- Stands on an incubator's base and holds the shaker's upright shaft and the chamber floor above it.
- Datum: shaft axis; base top.
- The chamber floor's underside is 155.8 mm up and rests on the stand.
- Through that floor come M4 screws, in mm from the axis (across, fore-aft): ±172, ±172 for posts; ±105, ±140 for a guide; ±216, ±146 for the floor; and four on a 74 mm circle, at 45°, for a 60 mm bearing housing that hangs through.
- M4 screws come up through the base at ±210, and 0 and ±165.
- Below the deck: a 244 mm pulley, 83 to 95 mm up; a transformer 112 mm across and 48 mm high, centred 135 mm left and 45 mm back.
- A plate welded across the rear, 195 mm behind the axis, takes sideways sway.
- Load: 160 N down on the posts; up to 360 N turning with the shaft if nothing balances it (16 kg of flasks, tray and frame, 12.7 mm off the axis at 400 rpm).
- It goes in through a 501 mm opening. Keep it light. 400 a year.

All that stands on the deck is screwed on with M4, and most screws can't be reached from below. The deck must hold threads itself: 4 mm of S235 gives one diameter of thread, so no nuts are needed.

One sheet, laser-cut and bent, forms deck, legs and feet. It is 464 mm wide, which passes the opening and keeps the outer floor screws on the deck. It is 390 mm long, so its rear edges meet the sway plate. The feet turn inwards by 36 mm, which keeps the width down and stops 5 mm short of the transformer.

Much of the sheet does little work. Two windows of 150 × 104 mm in each leg and two of 110 × 200 mm in the deck take out about 3.3 kg. They leave upright strips of 30 mm, and all screw places stay on solid metal. Window corners are rounded to 15 mm against cracks from shaking.

The housing hole is 60.6 mm. Zinc plating covers the stand after welding.

The model, in CadQuery:

```python
"""Drive stand. The shaft's axis is at x = y = 0; z counts from the bench, and the base top is at PAN_Z, 21.2 mm up."""

from math import cos, radians, sin
import cadquery as cq


def grid(xs, ys):
    return [(x, y) for y in ys for x in xs]


def both(v):
    return -v, v


def ring(radius, count=4, start=45):
    return [(radius * cos(radians(start + 360 * i / count)), radius * sin(radians(start + 360 * i / count))) for i in range(count)]


BOTTOM_Z = 18
SKIN = 1.2
PAN_T = 2
PAN_Z = BOTTOM_Z + SKIN + PAN_T
DECK_Z = 177
AXIS_Y = 245
FLOOR_SCREWS = [(x, y - AXIS_Y) for x, y in grid(both(216), (99, 391))]
STAND_T, STAND_X, STAND_Y, STAND_FOOT = 4, 232, 195, 36
STAND_SCREWS = grid(both(210), (-165, 0, 165))
HOUSING_D = 60
HOUSING_SCREWS = ring(37)
SUPPORTS = grid(both(172), both(172))
GUIDE_SCREWS = grid(both(105), both(140))


def holes(places, d, z, depth=5):
    """Cutters for holes that go down from z."""
    return cq.Workplane("XY", origin=(0, 0, z)).pushPoints(places).circle(d / 2).extrude(-depth)


foot = STAND_X - STAND_FOOT
height = DECK_Z - PAN_Z
middle = (0, 0, (PAN_Z + DECK_Z) / 2)

# The bent sheet: a rounded tube, open between the feet
inside = (
    cq.Workplane("XY", origin=middle)
    .box(2 * (STAND_X - STAND_T), 2 * STAND_Y, height - 2 * STAND_T)
    .edges("|Y")
    .fillet(5)
)
stand = (
    cq.Workplane("XY", origin=middle)
    .box(2 * STAND_X, 2 * STAND_Y, height)
    .edges("|Y")
    .fillet(5 + STAND_T)
    .cut(inside)
    .cut(cq.Workplane("XY", origin=(0, 0, PAN_Z)).box(2 * foot, 2 * STAND_Y, 3 * STAND_T))
)

# Windows in the sides and in the deck
side_windows = (
    cq.Workplane("XY", origin=middle)
    .pushPoints(grid([0], both(90)))
    .box(2 * STAND_X, 150, 104)
    .edges("|X")
    .fillet(15)
)
deck_windows = (
    cq.Workplane("XY", origin=(0, 0, DECK_Z))
    .pushPoints(grid(both(145), [0]))
    .rect(110, 200)
    .extrude(-STAND_T)
    .edges("|Z")
    .fillet(15)
)
stand = stand.cut(side_windows).cut(deck_windows)

# Housing and screw holes
stand = (
    stand.cut(holes([(0, 0)], HOUSING_D + 0.6, DECK_Z))
    .cut(holes(HOUSING_SCREWS + SUPPORTS + GUIDE_SCREWS + FLOOR_SCREWS, 4, DECK_Z))
    .cut(holes(STAND_SCREWS, 4, PAN_Z + STAND_T))
)

result = stand
```
